- Side wall of the petrol tank in a pocket lighter, closed by a rimmed plate at each end.
- Inside its rim, each plate is an oval of 41.8 x 12.3 mm: long sides crowned to R69.25, ends R3.9. The rim stands 1.5 mm above the plate's inner floor, with an R0.25 corner between them.
- The plates' inner floors are 36.3 mm apart.
- A filler bush 10.7 mm across stands inside, 5.5 mm from the centre along the long axis.
- Holds petrol without pressure; must not leak at any point.
- Carried in a pocket and fully visible, so no joint may show.
- Mass: 13 g at most.
- 200,000 a year.

A leak-free wall with no visible joint points to a drawn part, so I make it from C260 brass as a seamless oval cup, then cut out the base and trim the mouth. The outside is 41.7 x 12.2 mm, which leaves 0.05 mm all round for solder inside the rims. At 36.1 mm tall it stops 0.1 mm short of each plate's floor, where it seats on the corner radius, and laps 1.4 mm inside each rim.

The wall is 0.4 mm. With a perimeter of about 92 mm, that is 92 x 36.1 x 0.4 mm3 of brass, or 11 g; 0.5 mm would give 14 g and miss the limit. It also leaves about 0.1 mm beside the filler bush. The wall is even and the ends are round, as drawing needs. Buffing and chrome follow once the seams are soldered.

CAD program (CadQuery, mm):

```python
"""Tank shell."""

import cadquery as cq

WIDTH = 43
TANK_H = 37.5
DEPTH, END_R = 13.5, 4.5  # oval plan of the plates
PLATE_T, SHELL_T = 0.6, 0.4
SOLDER = 0.05  # gap of a soldered seam
SHELL_IN, SHELL_Z = PLATE_T + SOLDER, 0.7  # the seamless shell seats in the corners of both plates
SHELL_H = TANK_H - 2 * SHELL_Z


def oval(inset=0):
    """The tank's plan: two crowned sides and two round ends."""
    a, b = WIDTH / 2 - END_R, DEPTH / 2
    crown = (a**2 + (b - END_R) * (b + END_R)) / (2 * (b - END_R))
    k = (crown - inset) / (crown - END_R)
    x, y = a * k, (crown - b) * (k - 1)
    return (
        cq.Workplane("XY")
        .moveTo(-x, y)
        .threePointArc((0, b - inset), (x, y))
        .threePointArc((WIDTH / 2 - inset, 0), (x, -y))
        .threePointArc((0, inset - b), (-x, -y))
        .threePointArc((inset - WIDTH / 2, 0), (-x, y))
        .close()
    )


shell = oval(SHELL_IN).extrude(SHELL_H).cut(oval(SHELL_IN + SHELL_T).extrude(SHELL_H))

result = shell
```
